Behind each atomiser of a spraying robot we need a plug that closes its pocket, brings water to its back and lets the surplus flow on. Air bubbles must be carried away.

Datum: the pocket's axis at its mouth; depths go down into the pocket.
- Pocket, in an ABS pod: 16.8 mm diameter, narrowing by 0.6° a side; outside of the mouth 19.6 mm.
- The atomiser lies tilted 35° in a rubber seat. The seat's back face has its centre 7.2 mm deep and 0.6 mm off the axis, toward the low side. The atomiser's back is 1.2 mm beyond that face.
- On the low side, the pocket has a flat wall square to the atomiser, 7.95 mm from its centre.
- An O-ring 11 x 1.5 mm seals on the atomiser's back.
- Two silicone hoses, 2.5 mm bore and 4.5 mm outside, come from above. A spring band clip, 3.5 mm wide and 0.4 mm thick, holds the end of each.
- Two leads pass out through a groove in the pocket's side, 2.8 mm wide, with its middle 0.6 mm off the axis toward the high side. The left and right pods have it on opposite sides, and the same plug serves both.

Pressure is 2 kPa, or 20 kPa if a hose is blocked. 100,000 a year.

Water has to sweep past the atomiser, so the plug has two spigots: it enters at one and leaves at the other, and takes air along. They stand 7 mm apart. Stretched over them, the hoses are 4.9 mm outside, which leaves 2.1 mm between the hoses and 1.3 mm between the bands of their clips. Each is 5.5 mm long and about 3.1 mm in diameter, so a 2.5 mm hose grips it. The 1.2 mm bores widen to 2.2 mm inside the plug, and to 2.5 mm at its end.

The plug's end is cut at 35° and rests on the rubber seat. That leaves 1.2 mm for the 1.5 mm O-ring, a squeeze of 20%. One side is cut flat to clear the pocket's wall.

A body of 16.7 mm fits the pocket with 0.05 mm a side. Its flange, 1.4 mm thick, lands on the pocket's mouth, sets the depth and is welded there by ultrasound. A flat underside would give the ultrasound no edge to melt first, and the weld would be weak and uneven. So a ridge stands there as energy director, 0.3 mm high and 0.6 mm wide at its foot, on a circle of 18.2 mm diameter and broken at the notches. That is the middle of the pocket's 1.4 mm wall. Spread over this wall, the melt lifts the plug by 0.06 mm at most, and the O-ring keeps a squeeze of over 16%. ABS is chosen because the pod is ABS. The plug is cored from behind to a 1.5 mm floor, with a web across the spigots, so that it moulds without thick sections. Notches in the flange pass the leads.

CAD program (CadQuery, mm):

```python
"""Nozzle retainer. Plugs the pod from behind and presses the O-ring on the atomiser. Water passes in at one spigot and out at the other, and takes any air along.

The pocket's axis stands at X = 0, Y = 50.2, and its mouth lies at Z = 29. Z points out of the pocket, whose low side is toward -Y."""

import math
import cadquery as cq

DRAFT = 1
THIN = 1.6  # web across the spigots
POD_TIP_Z = 12.5
NOZZLE_Y = 51.3
NOZZLE_Z = 19.4
NOZZLE_TILT = 35
SEAT_D = 15.8
SEAT_H = 2.9
POCKET_Y, POCKET_D, POCKET_TOP_Z, LEADS_Y = 50.2, 16.6, 29, 50.8
SPIGOT_D, SPIGOT_BORE, SPIGOT_L = 3.1, 1.2, 5.5
RIDGE_D, RIDGE_W, RIDGE_H = 18.2, 0.6, 0.3  # energy director under the flange, which melts in the weld
ROOM = 60  # size of the blocks that trim the part


def slope(degrees):
    return math.tan(math.radians(degrees))


def round_feature(spots, d, z0, z1, draft=DRAFT):
    """Bosses or holes of diameter d at z0, which narrow toward z1 by the draft."""
    height = abs(z1 - z0)
    cone = cq.Solid.makeCone(
        d / 2, d / 2 - height * slope(draft), height, cq.Vector(0, 0, z0), cq.Vector(0, 0, z1 - z0)
    )
    return cq.Workplane("XY").pushPoints(spots).eachpoint(lambda loc: cone.moved(loc))


def behind_nozzle(behind, low=-ROOM / 2):
    """The room further into the robot than a plane so far behind the front of the nozzle's seat, and above its low side."""
    tilt = math.radians(NOZZLE_TILT)
    nozzle_plane = cq.Plane((0, NOZZLE_Y, NOZZLE_Z), (1, 0, 0), (0, -math.sin(tilt), math.cos(tilt)))
    return (
        cq.Workplane(nozzle_plane)
        .workplane(offset=behind)
        .center(0, low + ROOM / 2)
        .rect(ROOM, ROOM)
        .extrude(ROOM)
    )


NOZZLE_SPIGOT_X, NOZZLE_SPIGOT_Y, RETAINER_TOP_Z = 3.5, 49.6, POCKET_TOP_Z + 1.4
NOZZLE_SPIGOTS = [(way * NOZZLE_SPIGOT_X, NOZZLE_SPIGOT_Y) for way in (1, -1)]

coring = round_feature([(0, POCKET_Y)], POCKET_D - 3, RETAINER_TOP_Z, POD_TIP_Z).intersect(
    behind_nozzle(SEAT_H + 1.5)
)

# the plug ends at the wall at the low side of the pod's pocket, on which the seat's rim rests
plug = round_feature([(0, POCKET_Y)], POCKET_D + 0.1, POCKET_TOP_Z, POD_TIP_Z, draft=0.6).intersect(
    behind_nozzle(SEAT_H, low=-(SEAT_D / 2 - 0.05))
)

flange = (
    cq.Workplane("XY", origin=(0, POCKET_Y, POCKET_TOP_Z))
    .circle((POCKET_D + 3) / 2)
    .extrude(RETAINER_TOP_Z - POCKET_TOP_Z)
)

# energy director
ridge = (
    cq.Workplane("XZ", origin=(0, POCKET_Y, 0))
    .polyline(
        [
            (RIDGE_D / 2, POCKET_TOP_Z - RIDGE_H),
            ((RIDGE_D + RIDGE_W) / 2, POCKET_TOP_Z),
            ((RIDGE_D - RIDGE_W) / 2, POCKET_TOP_Z),
        ]
    )
    .close()
    .revolve(360, (0, 0), (0, 1))
)

# a strip with round ends across the spigots
web = (
    cq.Workplane("XY", origin=(0, NOZZLE_SPIGOT_Y, NOZZLE_Z))
    .slot2D(4 * NOZZLE_SPIGOT_X + THIN, THIN)
    .extrude(RETAINER_TOP_Z - NOZZLE_Z, taper=DRAFT)
)
spigots = (
    web.union(round_feature(NOZZLE_SPIGOTS, 5.2, NOZZLE_Z, RETAINER_TOP_Z))
    .union(round_feature(NOZZLE_SPIGOTS, SPIGOT_D + 0.1, RETAINER_TOP_Z, RETAINER_TOP_Z + SPIGOT_L))
    .intersect(behind_nozzle(SEAT_H))
)

bores = (
    cq.Workplane("XY", origin=(0, 0, POCKET_TOP_Z))
    .pushPoints(NOZZLE_SPIGOTS)
    .circle(SPIGOT_BORE / 2)
    .extrude(RETAINER_TOP_Z + SPIGOT_L - POCKET_TOP_Z)
)

# way out for the atomiser's leads, through the ridge too
leads_x0, leads_x1 = POCKET_D / 2 + 0.1, POCKET_D
leads = (
    cq.Workplane("XY", origin=(0, LEADS_Y, POCKET_TOP_Z - 1))
    .pushPoints([(side * (leads_x0 + leads_x1) / 2, 0) for side in (1, -1)])
    .rect(leads_x1 - leads_x0, 2.8)
    .extrude(RETAINER_TOP_Z - POCKET_TOP_Z + 1)
)

result = (
    plug.union(flange)
    .union(ridge)
    .cut(coring)
    .union(spigots)
    .cut(round_feature(NOZZLE_SPIGOTS, 2.6, NOZZLE_Z - 2, POCKET_TOP_Z))
    .cut(bores)
    .cut(leads)
)
```
